We need the two front legs of a welded pedestal under a robot arm, 400 a year. Take heights from the top of the foot plate that the leg stands on. The deck plate rests on the leg at 490 mm. Rails 40 mm square are welded to two adjoining faces, at 85 to 125 and 450 to 490 mm. Gussets 8 mm thick and 85 mm high are welded to the other two faces, from the foot up. On one leg the door latch's cam hooks behind the rear face, and the latch is made for a grip of 40 mm. An M10 eye bolt comes 2 mm down through the deck on the leg's centre line. Worst load: 4 kN down, with 2 kN sideways when the arm hits its end stop. The pedestal stands indoors and is painted after welding.

The latch's grip and the 40 mm rails both point to a 40 mm square section, and a flat face gives every rail and gusset a plain fillet weld. Square tube in S235 does it: the eye bolt's end hangs free inside, where a solid bar would need drilling.

Wall thickness comes from the end-stop case. Between the rails 325 mm is free, so 2 kN sideways bends the leg with 2,000 × 162 = 325 N m at each end. With a 2 mm wall the section modulus is about 3,670 mm³, which gives 89 MPa, or 125 MPa if the push comes diagonally. The 4 kN adds 4,000 / 300 = 13 MPa. About 138 MPa in a 235 MPa steel leaves room for the welds.

The leg is one square saw cut at each end, 490 mm long, with no holes. Its length sets the deck's height, so all the legs are cut against the same stop.

The model, in FreeCAD:

```python
"""Leg. It lies along x with its middle at the origin; its ends are alike, so either can stand on the foot plate."""

import FreeCAD as App
import Part
from FreeCAD import Vector

DECK = 520  # top of the pedestal, from the floor under the foot plate

TOP_T = 15
TUBE = 40
TUBE_T = 2
FOOT_PLATE_T = 15
LEG_L = DECK - TOP_T - FOOT_PLATE_T


def square_tube(length):
    tube = Part.makeBox(length, TUBE, TUBE, Vector(-length / 2, -TUBE / 2, -TUBE / 2))
    long_edges = [e for e in tube.Edges if abs(e.CenterOfMass.x) < 0.001]
    tube = tube.makeFillet(TUBE_T, long_edges)
    inner = TUBE - 2 * TUBE_T
    bore = Part.makeBox(length + 2, inner, inner, Vector(-length / 2 - 1, -inner / 2, -inner / 2))
    return tube.cut(bore)


result = square_tube(LEG_L)
Part.show(result)
```
